Latches the two leaves of a sliding door together. A handle's spindle on one leaf turns it behind a pin on the other. Datum: the spindle's axis, in mm.

- Spindle: 8 mm square, 2.7 long beyond its shoulder, with an M6 screw and washer on the end. It turns 90 degrees; unlatched, the part hangs down.
- Pin: 8 across, 53.5 to one side, level with the spindle. Its tip lies 3 nearer the leaf than the spindle's shoulder. It is sprung, with a 45 degree bevel toward the part, and can be pushed 10 away from the leaf.
- Free depth from the shoulder to the pin's housing: 7.
- The leaves may hang up to 2 unequal in height.
- Must draw the leaves together over the last 2, against 24 N of foam.
- Shut with the part already thrown, it must push the pin aside and catch.
- Load: 250 N pulling the leaves apart.
- 1,000 a year.

A flat hook in 3 mm S235 is enough. It is 0.3 thicker than the square is long, so the screw clamps it. It is laser cut, tumbled and zinc plated.

The arm passes below the pin and a finger rises behind it. The finger's face is 57.8 from the spindle, 0.3 beyond the pin. Near its top the face slopes back by 2 over a height of 9, so that swinging up draws the leaves in. The throat lies 2.5 below the pin for leaves at unequal heights.

With the leaves level, a pull on the door runs straight from pin to spindle and does not turn the hook. With the pin 2 higher it has a turning moment of 250 x 2 = 500 N mm, which friction on the finger holds from a coefficient of 2 / 57.8 = 0.035. The pull bends the arm, which is weakest where it is 12.5 deep: with the pin 2 higher, 250 x 14.75 / 78 plus 250 / 37.5 gives up to 54 MPa.

The nose is ground on its back to a 30 degree bevel, 2 deep. If the door is shut with the hook thrown, the bevel rides under the pin's own and lifts it.

The part in CadQuery (millimetres):

```python
"""Hook. On the handle's 8 mm square, it swings up behind the keeper's pin; its finger's slope draws the leaves together.
If the door is shut with the hook thrown, the bevel of its nose rides under the pin, which snaps in behind the finger."""

import cadquery as cq

THICK = 3
GAP = 3
RETURN_X = 12  # pin from the edge of its leaf
GRIP_X = 38.5  # spindle from the edge of its leaf
SQUARE = 8
PIN_D = 8
REACH = GRIP_X + GAP + RETURN_X  # spindle to keeper pin
CATCH = REACH + PIN_D / 2 + 0.3  # spindle to the hook's finger
NOSE, NOSE_BEVEL, NOSE_ANGLE = CATCH + 12, 2, 30
bevelled = True

throat = PIN_D / 2 + 2.5  # takes leaves that hang at unequal heights
outline = [(12, 12), (-14, 12), (9 - REACH, -throat), (-CATCH, -throat), (-CATCH, 5), (-CATCH - 2, 14),
           (-NOSE, 14), (-NOSE, -11), (-CATCH - 3, -21), (12, -12)]
hook = (
    cq.Workplane("XY")
    .polyline(outline).close()
    .extrude(THICK)
    .edges("|Z and >X").fillet(10)
    .edges("|Z").filter(lambda e: e.Center().x < -12).fillet(2.5)
    .cut(cq.Workplane("XY").rect(SQUARE + 0.2, SQUARE + 0.2).extrude(THICK))
)
if bevelled:
    hook = hook.cut(
        cq.Workplane("XY", origin=(-NOSE, 0, NOSE_BEVEL))
        .transformed(rotate=(0, NOSE_ANGLE, 0))
        .rect(20, 60)
        .extrude(-10)
    )

result = hook
```
